- First gear of a micro servo's train, carried by the motor shaft.
- Motor: shaft Ø0.8, ending 4.1 mm above the motor's front face (z = 0). A nose, Ø2.2, stands up to z 0.5 and does not turn.
- Assembly: the pinion is pressed on first, then goes up with the motor through a Ø3.0 hole in the case's deck, which lies from z 0 to 1.0.
- Mating wheel: 34 teeth, module 0.15, pressure angle 20°, profile shift -0.56, tip Ø5.24; centres 3.375 mm; teeth from z 2.05 to 2.90. It is acetal and must turn 3.09 times slower.
- Duty: 25,000 rpm, reversing constantly; 0.66 mN m at stall.
- Surroundings: silicone grease, damp summer air.
- The shaft is plain, without flat or knurl.
- Quantity: 200,000 a year.

The ratio of 3.09 to a 34-tooth wheel means 11 teeth. On a plain shaft the grip must come from the bore, so it is Ø0.76, a 0.04 press. That stretches the plastic by 5 %, which PA6 stands, and nylon runs well against acetal.

The press pushes the teeth outward, and damp nylon swells further. The teeth are therefore moulded slightly small, with tip Ø2.05 and root Ø1.38, leaving 0.31 of wall over the bore.

Teeth run from z 1.9 to 3.0, past both faces of the wheel. Below them a Ø2.4 hub, 0.8 long, adds grip without touching the wheel above it, and passes the deck's hole with 0.3 to spare all round. The hub's underside at z 1.1 stays 0.6 clear of the motor's nose, so the injection gate can sit there and its stub rubs on nothing. The mould parts between hub and teeth.

The model, in build123d:

```python
"""Motor pinion. Here z = 0 is the hub's underside, 1.1 above the motor's front face."""

import math
from collections import namedtuple
from build123d import *

Teeth = namedtuple("Teeth", "module pressure_angle count shift tip root")
MOTOR_PINION = Teeth(0.15, 20, 11, 0.4, 2.05, 1.38)
BACKLASH = 0.015
PINION_LONG = 1.1
BORE_LEAD = 0.05
PINION_BORE, PINION_HUB_D, PINION_HUB_LONG = 0.76, 2.4, 0.8
UP = (Align.CENTER, Align.CENTER, Align.MIN)


def polar(r, degrees):
    return r * math.cos(math.radians(degrees)), r * math.sin(math.radians(degrees))


def rims(part, d, z):
    """The round edges of that diameter at that height."""
    return part.edges().filter_by(GeomType.CIRCLE).filter_by(lambda e: abs(2 * e.radius - d) < 0.005 and abs(e.arc_center.Z - z) < 0.005)


def toothed(teeth, tooth_at=None, gap_at=None):
    """The outline of a spur gear with a tooth, or else a gap, at the given angle."""
    alpha, step = math.radians(teeth.pressure_angle), 360 / teeth.count
    pitch, tip = teeth.module * teeth.count / 2, teeth.tip / 2
    base, root = pitch * math.cos(alpha), teeth.root / 2
    foot = max(root + 0.35 * teeth.module, base)
    thick = teeth.module * (math.pi / 2 + 2 * teeth.shift * math.tan(alpha)) - BACKLASH / 2

    def half(r):
        roll = math.acos(min(base / r, 1))
        return math.degrees(thick / (2 * pitch) + math.tan(alpha) - alpha - math.tan(roll) + roll)

    flank = [foot + (tip - foot) * (k / 4) ** 1.5 for k in range(5)]
    with BuildSketch() as outline:
        with BuildLine():
            for k in range(teeth.count):
                at = k * step + (tooth_at if gap_at is None else gap_at + step / 2)
                Spline(*[polar(r, at - half(r)) for r in flank])
                ThreePointArc(polar(tip, at - half(tip)), polar(tip, at), polar(tip, at + half(tip)))
                Spline(*[polar(r, at + half(r)) for r in reversed(flank)])
                ThreePointArc(polar(foot, at + half(foot)), polar(root, at + step / 2), polar(foot, at + step - half(foot)))
        make_face()
    return outline.sketch


with BuildPart() as pinion:
    Cylinder(PINION_HUB_D / 2, PINION_HUB_LONG, align=UP)
    extrude(Plane.XY.offset(PINION_HUB_LONG) * toothed(MOTOR_PINION, tooth_at=180), amount=PINION_LONG, dir=(0, 0, 1))
    Hole(PINION_BORE / 2)
    chamfer(rims(pinion, PINION_BORE, 0), BORE_LEAD)

result = pinion.part
```
